- In each stator slot lie two coils of different phases, on a 230 V supply. This part keeps them apart.
- Iron: 50.8 mm long. On the slot's middle plane the slot runs from radius 19.9 to 36.1.
- Between the coils 0.6 mm is free at the narrowest place.
- Beyond the iron the wires run on straight for 2.5 mm, then turn away from the neighbouring coil.
- It goes in from the rear when the coils are already in place, and must not slip through before resin fills the slot.
- At the rear, the yoke's end face is free out to radius 38, with 10 mm of height under a circuit board.
- Winding near 116 °C; 60,000 a year.

Only 0.6 mm is free between the coils, so I use a flat strip of 0.25 mm PET film, cut on a steel-rule die. It needs no fold.

The strip is 15.5 mm wide and spans the slot from radius 20 to 35.5. It is 61.8 mm long, which is 5.5 mm past the iron at each end. That covers the straight 2.5 mm of the wires and the start of their turn; beyond it the coils draw apart and the resin insulates.

Sliding film between two wound coils is fiddly, so the leading corners are cut by 1 mm. At the rear an ear sticks out 2.5 mm and comes to rest on the yoke's end face. It sets the depth and keeps the strip from slipping through until the resin has set.

The part in FreeCAD (millimetres):

```python
"""Phase separator. The strip of film between the two coils of a slot, which belong to different phases. It slides in from the rear until its ear lies on the yoke."""

import FreeCAD as App
import Part
from FreeCAD import Vector

SHEET = 0.35
CORE_PLATE = 0.0025
LAYERS = 143
SHEET_PITCH = SHEET + 2 * CORE_PLATE
STACK = SHEET_PITCH * LAYERS  # pressed to this height within half a sheet
LINER_T = 0.25
SEPARATOR_W = 15.5
SEPARATOR_OVER = 5.5
SEPARATOR_EAR = 2.5
SEPARATOR_LEAD_IN = 1


def outline(corners):
    """A closed face through corners (u, v)."""
    points = [Vector(u, v, 0) for u, v in corners]
    return Part.Face(Part.makePolygon(points + points[:1]))


def separator_corners():
    """The blank, from its front end, whose corners are cut to lead it into the slot."""
    wide, ear, lead = SEPARATOR_W, SEPARATOR_W + SEPARATOR_EAR, SEPARATOR_LEAD_IN
    seat, end = STACK + SEPARATOR_OVER, STACK + 2 * SEPARATOR_OVER
    return [(0, lead), (lead, 0), (wide - lead, 0), (wide, lead), (wide, seat), (ear, seat), (ear, end), (0, end)]


separator = outline(separator_corners()).extrude(Vector(0, 0, LINER_T))

result = separator
Part.show(result)
```
